Fingers must be kept from the back of a pinion that drives a large gear sector in a welding positioner. A curved guard band, 80 mm in outside radius about the pinion's axis, is welded to this part, which closes the band's rear and holds it. Behind is a steel bearing housing, its flat face 6 mm from the pinion and reaching 172 mm below the axis, with a 100 mm bearing in its bore. Shaft, bearing and pinion are pushed in together from the front after the guard is on. Toward the sector's axis, passing stops leave 115 mm of room. The guard carries no load beyond its own weight and knocks. One per machine, 150 a year.

There are only 6 mm between housing and pinion, so the part is a flat plate: 2 mm DC01, laser-cut, leaving 4 mm to the turning teeth.

Its 88 mm radius leaves an 8 mm ledge outside the band for the weld, and stays well inside the room toward the sector. The central hole is 104 mm, so the 100 mm bearing passes through with 2 mm to spare all round. The shaft can then go in and out with the guard in place.

A tab, 100 mm wide, runs down to 114 mm below the axis. Two M6 screws hold it to the housing, 35 mm either side of the middle and 102 mm down. There their heads lie outside the band, where a key reaches them.

The part in CadQuery (millimetres):

```python
"""Pinion guard plate. Shuts the band behind the pinion, and is screwed to the bearing housing"""

import cadquery as cq

STEADY_BEARING = (55, 100, 31)  # beside the tilt pinion; it bears 30 kN of its static 125
SHROUD_PLATE_R, SHROUD_TAB_W, SHROUD_TAB_L, SHROUD_SCREWS = 88, 100, 114, ((-35, -102), (35, -102))
GUARD_T = 2

tab = (
    cq.Workplane("XY")
    .center(0, -SHROUD_TAB_L / 2)
    .rect(SHROUD_TAB_W, SHROUD_TAB_L)
    .extrude(GUARD_T)
    .edges("|Z")
    .fillet(8)
)

plate = (
    cq.Workplane("XY")
    .circle(SHROUD_PLATE_R)
    .extrude(GUARD_T)
    .union(tab)
    .faces(">Z")
    .workplane(origin=(0, 0, GUARD_T))
    .hole(STEADY_BEARING[1] + 4)
    .pushPoints(SHROUD_SCREWS)
    .hole(6.6)
)

result = plate
```
